Holds the wire spool on the turning body of a welding robot. Datum: the robot's vertical axis and mounting face; x forward, y to the spool's side, z up; mm.

- Stands on a machined pad at z = 218, with four M8 threads at x = −36 and 14, y = 124 and 144.
- Carries the spool's spindle, which points to +y from y = 186, at x = −70, z = 410: four M6 threads on Ø44 at 45°, screwed from behind.
- The spool is Ø280 and fills y = 204 to 304.
- The wire leaves toward −x, through a fitting with an M12 thread at y = 252, z = 482, clear of the spool.
- A motor stands at x above 85.
- Load: 200 N down at the spool's middle, and 100 N along y when the robot stops hard.
- Workshop dust and spatter. 300 a year.

Pad, spindle and wire fitting face in three directions. One plate with two bends gives all three faces, so nothing needs welding. It is 8 mm S235, laser-cut, bent at 10 mm inside radius and powder coated.

The foot lies on the pad and the upright stands at y = 178 to 186, behind the spool. An arm sweeps back from the upright to a tab at x = −310, 100 mm behind the spool's edge, with a 12.5 mm hole for the fitting.

The foot is 80 mm wide. At its outer pair of screws the spool bends it with 200 N × 110 mm + 100 N × 188 mm ≈ 41 N·m. Less two 9 mm holes, the section there has 62 × 8² / 6 = 661 mm³, so the stress is about 62 N/mm², a quarter of the yield stress. The front edge ends at x = 30, well clear of the motor. The spindle's four 6.6 mm holes are drilled through the upright.

The model, in CadQuery:

```python
"""Spool bracket."""

import cadquery as cq

CLEAR = {6: 6.6, 8: 9}
SPOOL_AT = (-70, 410)
PAD_SPOTS = [(-36, 124), (-36, 144), (14, 124), (14, 144)]
CONDUIT, CONDUIT_HOLE = (252, 482), 12.5
HOLDER_ARM = [(30, 262, 40), (-8, 444, 44), (-270, 506, 60)], [(-270, 432, 0), (-268, 398, 10), (-112, 346, 40), (-50, 272, 40)]  # its upper and lower edge

t, r, y, low = 8, 10, 178, 218
left, right, toe = -50, 30, 112
root, reach, bottom, top = -292, 276, 432, 506
HOLDER_ROOT = low + t + r  # where the upright leaves the bend of the foot
TAB_X = root - r - t

upper, lower = HOLDER_ARM
HOLDER_OUTLINE = [
    (left, HOLDER_ROOT),
    (right, HOLDER_ROOT),
    *[(u, v) for u, v, _ in upper],
    (root, top),
    (root, bottom),
    *[(u, v) for u, v, _ in lower],
]

# upright
upright = cq.Workplane("XZ", origin=(0, y, 0)).polyline(HOLDER_OUTLINE).close().extrude(-t)
for u, v, radius in upper + lower:
    if radius:
        corner = cq.selectors.NearestToPointSelector((u, y + t / 2, v))
        upright = upright.edges("|Y").edges(corner).fillet(radius)

# foot, with its bend
foot = (
    cq.Workplane("YZ", origin=(left, 0, 0))
    .moveTo(toe, low)
    .lineTo(y - r, low)
    .tangentArcPoint((y + t, HOLDER_ROOT), relative=False)
    .lineTo(y, HOLDER_ROOT)
    .radiusArc((y - r, low + t), r)
    .lineTo(toe, low + t)
    .close()
    .extrude(right - left)
)

# tab, with its bend
tab = (
    cq.Workplane("XY", origin=(0, 0, bottom))
    .moveTo(TAB_X, reach)
    .lineTo(TAB_X, y + t + r)
    .tangentArcPoint((root, y), relative=False)
    .lineTo(root, y + t)
    .radiusArc((root - r, y + t + r), r)
    .lineTo(root - r, reach)
    .close()
    .extrude(top - bottom)
)

pad_holes = cq.Workplane("XY", origin=(0, 0, low)).pushPoints(PAD_SPOTS).circle(CLEAR[8] / 2).extrude(t)
spool_holes = (
    cq.Workplane("XZ", origin=(0, y, 0))
    .center(*SPOOL_AT)
    .polarArray(44 / 2, 45, 360, 4)
    .circle(CLEAR[6] / 2)
    .extrude(-t)
)
conduit_hole = cq.Workplane("YZ", origin=(TAB_X, 0, 0)).moveTo(*CONDUIT).circle(CONDUIT_HOLE / 2).extrude(t)

result = upright.union(foot).union(tab).cut(pad_holes).cut(spool_holes).cut(conduit_hole)
```
